**Background.** A roller presses on the back of a toothed belt in an underwater drive. Belts and housings vary, so the fitter must be able to shift this roller and fix it again. The part wanted carries the roller on a fixed post.

**Requirements**, measured from the post's foot:
- Post: 9.5 mm at the foot, narrowing by 0.6° a side, 19.7 mm high. A 4.2 mm screw with a 20 mm washer goes into its end. The part stands on a ring round the post, 21 mm inside and 25.5 mm outside, whose top is level with the foot.
- A fixed key beside the post, 1.8 mm wide and 1.7 mm high, from 17.7 to 20.1 mm off the axis.
- Roller: bore 24.2 mm at mid-length, 17.4 mm long, its middle 11 mm above the foot. It turns on this part in water.
- The roller's axis must shift over at least 8 mm, in steps of 1.5 mm or less, and not creep back under 70 N from the belt.
- Set with the screw loosened, not removed.
- Yearly need: 48,000.

Turning an eccentric on the post shifts the roller without a slot or a second screw. A throw of 5 mm gives 10 mm of shift in half a turn.

Friction alone might creep, so the foot is a dial of 40 mm with 24 notches that drop over the key. One notch is 15°, which moves the axis by at most 2 × 5 × sin 7.5° = 1.3 mm. The dial is 2 mm thick: with the screw slack, the fitter lifts it off the 1.7 mm key and turns it. At 70 N the key holds 70 × 5 / 18.9 = 19 N.

The journal is 24 mm across and 18 mm long, which leaves the roller 0.6 mm of end play. The whole sleeve is 20 mm high, 0.3 mm more than the post, so the washer clamps it.

Between bore and journal the thin side is about 2.1 mm. The thick side is hollowed by a crescent, with walls of 2.1 to 2.5 mm, so the journal doesn't sink there and go out of round. Beside the crescent's two ends some 4.7 mm stays solid. There the journal may sink by some hundredths of a millimetre, which is little beside the roller's play of 0.4 mm. Glass-filled polypropylene is stiff and takes up almost no water; it is injection moulded.

CAD program (build123d, mm):

```python
"""Idler sleeve."""

import functools
import math
from build123d import *

UP = (0, 0, 1)
DOWN = (0, 0, -1)
DRAFT = 0.6  # draft of the moulded faces, in degrees; the dial's thin edge and its notches have none
ECCENTRIC_D, ECCENTRIC_L, THROW, DIAL_D, DIAL_T, NOTCHES, NOTCH_W, NOTCH_DEPTH = 24, 20, 5, 40, 2, 24, 2, 2.5
POST_D = 9.5


def facing(at, way):
    """A work plane whose x lies level."""
    return Plane(at, x_dir=(0, 1, 0) if abs(way[0]) > 0.9 else (1, 0, 0), z_dir=way)


def peg(at, way, d, length, draft=DRAFT, mode=Mode.ADD):
    """A round boss that starts d across and narrows by its draft."""
    with Locations(facing(at, way)):
        foot = (Align.CENTER, Align.CENTER, Align.MIN)
        if draft:
            Cone(d / 2, d / 2 - length * math.tan(math.radians(draft)), length, align=foot, mode=mode)
        else:
            Cylinder(d / 2, length, align=foot, mode=mode)


def hole(at, way, d, length, draft=0):
    peg(at, way, d, length, draft, Mode.SUBTRACT)


def drafted(outline, at, way, length, angle=DRAFT, mode=Mode.ADD):
    """An outline set down at a point and drawn out along way; it narrows by its draft."""
    with BuildPart() as feature:
        extrude(outline, length, dir=UP)
        if angle:
            draft(feature.faces().sort_by(Axis.Z)[1:-1], Plane.XY, angle)
    add(feature.part.moved(Location(facing(at, way))), mode=mode)


@functools.cache
def make_idler_sleeve():
    """The eccentric on which an idler runs. With its screw slack it is lifted off the key and turned on by a notch."""
    with BuildSketch() as crescent:
        with Locations((THROW, 0)):
            Circle(ECCENTRIC_D / 2 - 2.3)
        Circle(POST_D / 2 + 2.1, mode=Mode.SUBTRACT)
        fillet(crescent.vertices().filter_by(lambda v: abs(v.Y) > 1), 1.2)
    with BuildPart() as part:
        with BuildSketch():
            Circle(DIAL_D / 2)
            with PolarLocations(DIAL_D / 2, NOTCHES):
                Rectangle(2 * NOTCH_DEPTH, NOTCH_W, mode=Mode.SUBTRACT)
        extrude(amount=DIAL_T)
        peg((THROW, 0, DIAL_T), UP, ECCENTRIC_D, ECCENTRIC_L - DIAL_T)
        chamfer(part.edges().group_by(Axis.Z)[-1], 0.4)
        drafted(crescent.sketch, (0, 0, ECCENTRIC_L), DOWN, ECCENTRIC_L - DIAL_T, mode=Mode.SUBTRACT)
        hole((0, 0, 0), UP, POST_D + 0.2, ECCENTRIC_L, DRAFT)
        hole((0, 0, 0), UP, POST_D + 1, 0.5, 45)
    return part.part


result = make_idler_sleeve()
```
